This sliding part carries a potato pusher between two stands. Datum: stroke axis, and the face that meets the front stops.

- Guides: two 12 mm rods, 64 mm left and right. The stands are 216 mm apart, with 2 mm stop rings, 20 mm across, at the front. Travel: at least 165 mm.
- Pusher: 73 mm square, on its corner. Its back must sit 9 mm ahead of the datum face. It has M5 threads 26.9 mm above and below the axis.
- Link mount: foot 24 mm wide and 41 mm high on the rear side, with screw holes 15 mm above and below. Its pin is on the axis, 20 mm behind the datum.
- The front part passes through a 77 mm square opening, on its corner. A trough below has its top edges 11.5 mm under the axis, 43 mm out.
- Load: 1,330 N from the pin into the two stops.
- Potato juice, grease; 20,000 a year.

The push arrives in the middle and leaves through stops 64 mm to each side, so this part is a beam with a bearing at each end. I cast it in ductile iron, because it takes repeated knocks at the stops, then machine and powder coat it.

The 73 mm plate matches the pusher and clears the opening by 2 mm a side. At 9 mm thick it sees about 40 MPa across the middle, with its four holes taken out. Short webs, 17 mm high, join it to the sleeves and stay 3 mm above the trough.

Each sleeve is 42 mm long, which gives 172 mm of travel and puts the link pin within 1 mm of its mid-length. The links' downward push therefore hardly tips the carriage. The bores are 12.2 mm, reamed in one setting, and run in grease.

The sleeves are cast solid and are the heaviest places, so each needs its own feeder.

CAD program (CadQuery, mm):

```python
"""Carriage."""

import cadquery as cq
from math import hypot, radians, tan

SAND_DRAFT = 1.2
EDGE = 1.5  # radius on the edges of castings
PITCH, CELLS = 12.7, 6
BLADE_AT = [PITCH * (i - CELLS / 2) for i in range(1, CELLS)]
ROD_AT = 64
ROD_XY = [(-ROD_AT, 0), (ROD_AT, 0), (0, -ROD_AT)]  # the third rod, under the trough
PLATE, PLATE_R, PLATE_T = 73, 4, 9
SLEEVE_D, SLEEVE_L, SLEEVE_BORE = 20, 42, 12.2  # the bores, like the pivots, run bare in food-grade grease
WEB_X, WEB_L, WEB_H = 34, 18, 17  # between plate and sleeve
SCREW_D = 5
SCREW_HOLE = 5.5
PEG_XY = [(x + PITCH / 2, y + PITCH / 2) for x in BLADE_AT[:-1] for y in BLADE_AT[:-1]]
TAPPED_PEGS = [(x, y) for x, y in PEG_XY if abs(x + y) > 2.5 * PITCH]  # the top and the bottom peg, where a screwdriver passes the links
PUSHER_SCREW_Y = hypot(*TAPPED_PEGS[0])
MOUNT_SCREW_Y = 15


def cast_carriage():
    """z = 0 is the plate's back and the sleeves' front; z points rearward."""
    end_r = SLEEVE_D / 2 - SLEEVE_L * tan(radians(SAND_DRAFT))
    sleeve = (
        cq.Workplane("XZ", origin=(ROD_AT, 0, 0))
        .polyline([(0, 0), (SLEEVE_D / 2, 0), (end_r, SLEEVE_L), (0, SLEEVE_L)])
        .close()
        .revolve(360, (0, 0, 0), (0, 1, 0))
        .faces(">Z")
        .edges()
        .fillet(1)
    )
    sections = [
        cq.Sketch()
        .rect(ROD_AT - x, height)
        .vertices()
        .fillet(EDGE)
        .moved(cq.Location(((x + ROD_AT) / 2, 0, z)))
        for z, x, height in ((0, WEB_X, WEB_H), (WEB_L, ROD_AT - SLEEVE_D / 2 + 2, WEB_H - 2))
    ]
    web = cq.Workplane("XY").placeSketch(*sections).loft()
    sleeve = sleeve.union(web)
    plate = cq.Sketch().rect(PLATE, PLATE, angle=45).vertices().fillet(PLATE_R)
    return (
        cq.Workplane("XY")
        .placeSketch(plate)
        .extrude(-PLATE_T, taper=SAND_DRAFT)
        .union(sleeve)
        .union(sleeve.mirror("YZ"))
    )


carriage = (
    cast_carriage()
    .copyWorkplane(cq.Workplane("XY", origin=(0, 0, SLEEVE_L)))
    .pushPoints(ROD_XY[:2])
    .hole(SLEEVE_BORE)
    .pushPoints([(0, -PUSHER_SCREW_Y), (0, PUSHER_SCREW_Y)])
    .hole(SCREW_HOLE)
    .pushPoints([(0, -MOUNT_SCREW_Y), (0, MOUNT_SCREW_Y)])
    .hole(SCREW_D)
)

result = carriage
```
